This is a lifting deck's main side beam. Two per robot, left and right alike; 120 a year.

Datum: drive axle y 0, floor z 0, deck raised. The whole deck sinks by 50.

Supports are two roller tracks bolted flat to the outer face, each with two M8 screws 48 apart at z 214, centred on y ±250. Cross plates lie on top at z 232 from |y| 234 outwards, followed by corner arms. A cross bar, z 232 to 238, butts against the inner face at y 0. End aprons stand at y -454 and 502. The deck's sheet lies at z 238.

With the deck down, a tyre reaches z 158 within 75 of the axle, and crank hubs reach z 142 at y ±250, both under the beam. Its share of cage and deck is 1.6 kN, worst midway between the tracks. A person may step on the rear apron: 800 N.

The main loads are vertical, so the beam is a plate on edge: 10 mm thick, laser-cut, with its lower edge shaped to what lies beneath.

Over the wheel the underside is at z 213. Sunk by 50, that is 163, 5 above the tyre. Only 25 mm of depth remains there, and 1.6 kN midway over a 500 span gives 200 Nm on 10 x 25² / 6 = 1,042 mm³, or 192 MPa. That calls for S355.

At the tracks the underside drops to z 198 for 34 mm of depth. It then sinks to 148, 6 over the crank hubs. Towards the aprons the depth tapers to 10 mm. A person at the rear apron stresses the taper most where it is 20 mm deep, 83 mm from the tip: 800 x 83 = 66 Nm on 667 mm³, or 100 MPa.

The top is at z 238 in the middle, level with the cross bar, and at 232 under the cross plates.

The part in CadQuery (millimetres):

```python
"""Deck rail. Runs from apron to apron. Drawn lying flat: x here is the brief's y, y is its height z, and the thickness lies along z."""

import cadquery as cq

SIDES = (-1, 1)
HALF_L = 570
SKIN = 2
FRONT_SHELF = 110
REAR_SHELF = 62
DECK_TOP = 240
DECK_UNDER = DECK_TOP - SKIN
PLATE_T = 6
PLATE_Y = (234, 404)
DECK_RAIL_T = 10
DECK_RAIL_Z = 198
DECK_ARCH = (80, 213)
RAIL_END = 10  # a deck rail's depth where it meets an apron
APRON_GAP = 2
APRON_Y = {e: HALF_L - shelf - 2 * SKIN - APRON_GAP for e, shelf in zip(SIDES, (FRONT_SHELF, REAR_SHELF))}  # their inner faces
SHAFT_Y = 250
TRACK_SCREW_Z = 214
TRACK_SCREW = 24
GUIDE_Y = 323
TRACK_SCREWS = [(e * SHAFT_Y + s * TRACK_SCREW, TRACK_SCREW_Z) for e in SIDES for s in SIDES]

seat, (arch, crown) = DECK_UNDER - PLATE_T, DECK_ARCH
front, rear = ([(e * (PLATE_Y[0] - 0.5), DECK_UNDER), (e * (PLATE_Y[0] - 0.5), seat), (e * APRON_Y[e], seat), (e * APRON_Y[e], seat - RAIL_END),
                (e * (GUIDE_Y - 20), DECK_RAIL_Z), (e * (arch + 100), DECK_RAIL_Z), (e * arch, crown)] for e in SIDES)

result = (
    cq.Workplane("XY")
    .polyline(rear + front[::-1])
    .close()
    .extrude(DECK_RAIL_T)
    # the corners along the underside, up to the crown of the arch
    .edges("|Z")
    .edges(cq.selectors.BoxSelector((-HALF_L, 0, 0), (HALF_L, crown + 1, DECK_RAIL_T)))
    .fillet(30)
    .faces(">Z")
    .workplane(origin=(0, 0, 0))
    .pushPoints(TRACK_SCREWS)
    .hole(8)
)
```
